Two joints of a robot arm each need a flange that passes the gear's torque to the next link, 1200 a year. Measure from its output face toward the gear. The next link's collar has a 140 mm bore and seats on that face; twelve countersunk M5 x 12 screws enter through its 4.5 mm wall at height 10.8, and its slot, midway between two of them, needs a 4 mm pin at 13.4. The gear's output ring is 110 mm across and seats at 12, with twelve M5 screws on a 100 mm circle, angled midway between the others. A ball bearing 58 mm across, preloaded by a wave washer 1.2 mm high, sits on the axis from height 5 to 12. A cable tube 30 mm across passes through the centre and turns along. The drive's housing begins at 18. Torque and tilting moment reach 460 N m, and no dust or splashes may pass the collar.

All its seats are round and share one axis, so the flange is turned, then drilled and tapped. Tilting puts 2 x 460 / (12 x 0.07) = 1.1 kN on a rim screw, and only 7.7 mm of thread is engaged. I therefore take 7075-T6.

The rim is 17.2 mm high and stops 0.8 mm short of the housing. A 110 mm recess centres the gear's ring. Below it a 58 mm bore, 8.2 mm deep, takes bearing and washer; the bearing slides there, so the washer can preload it. The gear's screws are sunk 6.5 mm from the output face, with 5.5 mm of metal under their heads. The rim's threaded holes lie between them in angle and end 3 mm outside the recess.

A groove 1.2 mm deep squeezes a 1.5 mm O-ring by 20% against the collar. A hub 3 mm high lengthens the press fit of the cable tube.

The part in FreeCAD (millimetres):

```python
"""Large output flange. z runs along its axis toward the gear; the output face lies at z = -98."""

import FreeCAD as App
import Part
from FreeCAD import Vector

SEAM_PLAY = 0.05  # a side, on the large turned pilots
SLIDING = 0.008
LEAD_IN = 0.5
PITCH = {2: 0.4, 3: 0.5, 4: 0.7, 5: 0.8, 6: 1, 8: 1.25, 10: 1.5}
CLEAR = {2: 2.4, 3: 3.4, 4: 4.5, 5: 5.5, 6: 6.6, 10: 11}
COUNTERBORE = {3: 6, 4: 8, 5: 9.5, 6: 11}
SUNK_HEAD = 2.24  # ISO 10642, in diameters
SUNK_BY = 0.2  # under a round face
CORD_GROOVE = (2, 1.2)
CLOCK_PIN = (4, 8)
CLOCK_DEPTH = 5
REAM = 0.02  # a pin's hole is so much under where it is pressed in, and over where it slips
BAND_T = 1.5
SEAM_GAP = 0.6  # between a collar and the housing that turns on it
BEARING_W = 7
WASHER_T = 1.2
HUB_H = 3

r = 76  # barrel at the seam
start = -80  # the housing's end at the seam
band = 13
flange_r = 70
flange_t = 12
screw = 5
screws = 12
lengths = (45, 25, 12)  # gear, spline and seam screws
spline_r = 55
spline_t = 11
spline_bolts = 50
bearing_r = 29
tube = (13, 15)  # cable tube: inner and outer radius

collar_r = r - BAND_T
seam_screw_z = start - band + SUNK_HEAD * screw / 2 + SUNK_BY
spline_z = start + screw - spline_t
face = spline_z - flange_t  # the output face
spline_screw_z = face + flange_t / 2 + 0.5


def chamfered(corners):
    """A closed outline; a corner (r, z, c) is broken by c."""
    points = []
    for before, here, after in zip(corners[-1:] + corners, corners, corners[1:] + corners[:1]):
        corner = Vector(here[0], 0, here[1])
        if len(here) > 2:
            for other in (before, after):
                along = (Vector(other[0], 0, other[1]) - corner).normalize()
                points.append(corner + along * here[2])
        else:
            points.append(corner)
    return points


def section(corners):
    """Half section of a round piece, to be revolved about z."""
    points = chamfered(corners)
    return Part.Face(Part.makePolygon(points + points[:1]))


def circle_of(radius, z, turns):
    return [App.Placement(Vector(), App.Rotation(Vector(0, 0, 1), turn))
            * App.Placement(Vector(radius, 0, z), App.Rotation()) for turn in turns]


def evenly(count, phase=0.0):
    return [(k + phase) * 360 / count for k in range(count)]


def radial(radius, z, turns):
    """Places on a cylinder, each with its z outward."""
    outward = App.Placement(Vector(), App.Rotation(Vector(0, 1, 0), 90))
    return [place * outward for place in circle_of(radius, z, turns)]


def thread_depths(d, grip):
    """How deep a blind hole is tapped and drilled for a screw that goes in by grip."""
    pitch = PITCH[d]
    return round(grip + 1.7 * pitch, 1), round(grip + 3.5 * pitch, 1)


def blind_hole(d, depth, core, drilled):
    """A hole down from the origin, over a core hole with a drill point."""
    down = Vector(0, 0, -1)
    hole = Part.makeCylinder(d / 2, depth, Vector(), down)
    drill = Part.makeCylinder(core, drilled, Vector(), down)
    point = Part.makeCone(core, 0, 0.6 * core, Vector(0, 0, -drilled), down)
    return hole.multiFuse([drill, point])


def tapped_hole(d, grip):
    tapped, drilled = thread_depths(d, grip)
    return blind_hole(d, tapped, (d - PITCH[d]) / 2, drilled)


def reamed_hole(d, depth):
    return blind_hole(d, depth, d / 2 - 0.1, depth + 1)


def placed(shape, places):
    return [shape.transformed(place.toMatrix()) for place in places]


rim, seat, hub, bore = start - SEAM_GAP - 0.2, spline_z - BEARING_W - WASHER_T, face - HUB_H, bearing_r + SLIDING
flange_profile = [
    (tube[1], hub, LEAD_IN),
    (tube[1] + 3.5, hub, LEAD_IN),
    (tube[1] + 3.5, face),
    (flange_r - SEAM_PLAY, face, LEAD_IN),
    (flange_r - SEAM_PLAY, rim, LEAD_IN),
    (spline_r, rim, LEAD_IN),
    (spline_r, spline_z),
    (bore, spline_z, LEAD_IN),
    (bore, seat),
    (tube[1], seat),
]
flange = section(flange_profile).revolve(Vector(), Vector(0, 0, 1), 360)

# Floor radius and lower edge of the O-ring's groove.
floor, z = flange_r - CORD_GROOVE[1], face + 1.8
groove = Part.makeCylinder(flange_r, CORD_GROOVE[0], Vector(0, 0, z)).cut(
    Part.makeCylinder(floor, CORD_GROOVE[0], Vector(0, 0, z)))
flange = flange.cut(groove)

spline_hole = Part.makeCylinder(CLEAR[screw] / 2, flange_t).fuse(
    Part.makeCylinder(COUNTERBORE[screw] / 2, spline_screw_z - face))
flange = flange.cut(placed(spline_hole, circle_of(spline_bolts, face, evenly(screws))))

seam_grip = lengths[2] + SUNK_BY - (collar_r - flange_r)
seam_places = radial(flange_r, seam_screw_z, evenly(screws, 0.5))
flange = flange.cut(placed(tapped_hole(screw, seam_grip), seam_places))

# The joint's zero: its encoder is set to this pin on the bench.
flange_pin = radial(flange_r, start - SEAM_GAP - CLOCK_PIN[0], [0])
flange = flange.cut(placed(reamed_hole(CLOCK_PIN[0] - REAM, CLOCK_DEPTH), flange_pin))

result = flange.removeSplitter()
Part.show(result)
```
